In a servo's gear train, one compound gear consists of a wheel and a separate pinion fixed in it. You have the wheel.

It is driven at a ratio of 4.625 by an 8-tooth pinion, module 0.4, profile shift +0.55, tips 4.28 mm across, at 9.1 mm centres. On the opposite side, 11.25 mm from the wheel's axis, stands a shaft 6.8 mm thick that it must not touch. Between the gear below and the housing above there are 4.2 mm; the compound gear has up to 0.15 mm of end play.

Its own pinion has 10 teeth, module 0.6, shift +0.55. The pinion's end can be turned down to suit, and must not slip or work loose. At stall the wheel passes 2.7 N m to it. The pinion runs on a pin and bears all side loads.

Everything runs in grease; 3,000 a year are needed.

The ratio asks for 37 teeth. At these centres the wheel's tips are 15.37 mm across, which leaves 0.17 mm to the neighbouring shaft. A face of 3.6 mm leaves 0.35 mm below the wheel and 0.25 mm above it.

The teeth carry 2.74 / 0.00695 = 390 N at stall, so I use 16MnCr5: turned, broached, hobbed, case-hardened and ground.

The hole is toothed like the pinion itself. The pinion's teeth, turned down to 6.6 mm, key into it, and the torque passes over ten flanks at about 50 MPa rather than by friction. Only the tips are tight, by 0.015 mm, so the press hardly closes the pinion's own bore. Inside, the hole is opened to 5.5 mm, clear of the pinion's roots.

A countersink of 6.9 mm leads the pinion in from one side.

The model, in CadQuery:

```python
"""Third wheel, drawn upside down: z = 0 is its upper face, and its pinion enters from +z, which is below."""

import math
import cadquery as cq


class Mesh:
    def __init__(self, module, pinion, wheel, centres, shift):
        self.module = module
        self.pinion = pinion
        self.wheel = wheel
        self.centres = centres
        self.shift = shift  # the pinion's; the wheel takes the shift that the centres ask


PIN_1_X = 11.25
PIN_SPACING = 9.1
MESH_3 = Mesh(0.4, 8, 37, PIN_SPACING, 0.55)
MESH_4 = Mesh(0.6, 10, 27, PIN_1_X, 0.55)
WHEEL_3_FACE = 3.6
PRESSURE_ANGLE = 20
WHEEL_ADDENDUM, DEDENDUM, HOB_TIP_R = 1, 1.25, 0.38  # modules
BACKLASH = 0.02  # off each gear's teeth
STUB_4_D = 6.6
STUB_PRESS = 0.015  # on the tips alone; it closes a pinion's bore by less than 0.01
GEAR_LEAD_IN = 0.15


def polar(radius, degrees, x=0):
    return (x + radius * math.cos(math.radians(degrees)), radius * math.sin(math.radians(degrees)))


def involute(angle):
    return math.tan(angle) - angle


def wheel_shift(mesh):
    module, teeth, alpha = mesh.module, mesh.pinion + mesh.wheel, math.radians(PRESSURE_ANGLE)
    working = math.acos(module * teeth / 2 * math.cos(alpha) / mesh.centres)
    return round(teeth * (involute(working) - involute(alpha)) / (2 * math.tan(alpha)) - mesh.shift, 2)


def flank(module, teeth, shift, tip_r):
    """One side of a tooth, as (radius, degrees from its middle): the full fillet that the hob's round tip leaves, and the involute."""
    alpha, pitch_r, corner = math.radians(PRESSURE_ANGLE), module * teeth / 2, HOB_TIP_R * module
    below = module * (DEDENDUM - shift) - corner  # the centre of the hob's corner, from the pitch line and from the middle of the gap
    aside = module * (math.pi / 4 - DEDENDUM * math.tan(alpha)) - corner * (1 - math.sin(alpha)) / math.cos(alpha) + BACKLASH / 2
    root = []
    for lean in map(math.radians, (90, 60, 40, 28, PRESSURE_ANGLE)):
        rolled = below / math.tan(lean)
        x, y = rolled + corner * math.cos(lean), pitch_r - below - corner * math.sin(lean)
        root.append((math.hypot(x, y), 180 / teeth - math.degrees(math.atan2(x, y) - (rolled - aside) / pitch_r)))
    base_r = pitch_r * math.cos(alpha)
    half = (module * (math.pi / 2 + 2 * shift * math.tan(alpha)) - BACKLASH) / (2 * pitch_r) + involute(alpha)
    radii = [root[-1][0] + (tip_r - root[-1][0]) * (k / 5) ** 1.5 for k in range(6)]
    return root, [(r, math.degrees(half - involute(math.acos(base_r / r)))) for r in radii]


def toothed(module, teeth, shift, tip_d):
    """The section of a gear; its first tooth points along x."""
    root, side = flank(module, teeth, shift, tip_d / 2)
    pitch, tip_a = 360 / teeth, side[-1][1]
    gap = [side[0], *root[-2::-1]]
    section = cq.Workplane("XY")
    for at in (k * pitch for k in range(teeth)):
        section = (
            section.spline([polar(r, at - a) for r, a in side])
            .threePointArc(polar(tip_d / 2, at), polar(tip_d / 2, at + tip_a))
            .spline([polar(r, at + a) for r, a in side[::-1]])
            .spline([polar(r, at + a) for r, a in gap] + [polar(r, at + pitch - a) for r, a in gap[::-1]])
        )
    return section.close()


def wheel_d(mesh):
    return round(mesh.module * (mesh.wheel + 2 * wheel_shift(mesh) + 2 * WHEEL_ADDENDUM), 2)


def wheel_face(mesh):
    return toothed(mesh.module, mesh.wheel, wheel_shift(mesh), wheel_d(mesh))


def socket_bore(mesh):
    """The stock drill that clears the roots of that mesh's pinion."""
    return round(mesh.module * (mesh.pinion + 2 * mesh.shift - 2 * DEDENDUM + 0.5), 1)


def socket(mesh, stub_d, depth):
    """The toothed hole of a wheel: true to the flanks of the pinion's stub teeth, and tight on their tips."""
    bore = cq.Workplane("XY").circle(socket_bore(mesh) / 2).extrude(depth)
    return toothed(mesh.module, mesh.pinion, mesh.shift, stub_d - STUB_PRESS).extrude(depth).union(bore)


def countersink(diameter):
    """A 90 degree cone that goes down from z = 0."""
    return (
        cq.Workplane("XZ")
        .polyline([(0, 0), (diameter / 2, 0), (0, -diameter / 2)])
        .close()
        .revolve(360, (0, 0), (0, 1))
    )


mesh = MESH_3
face = WHEEL_3_FACE
next_mesh = MESH_4
stub_d = STUB_4_D

wheel = (
    wheel_face(mesh)
    .extrude(face)
    .cut(socket(next_mesh, stub_d, face))
    .cut(countersink(stub_d + 2 * GEAR_LEAD_IN).translate((0, 0, face)))
)

result = wheel
```
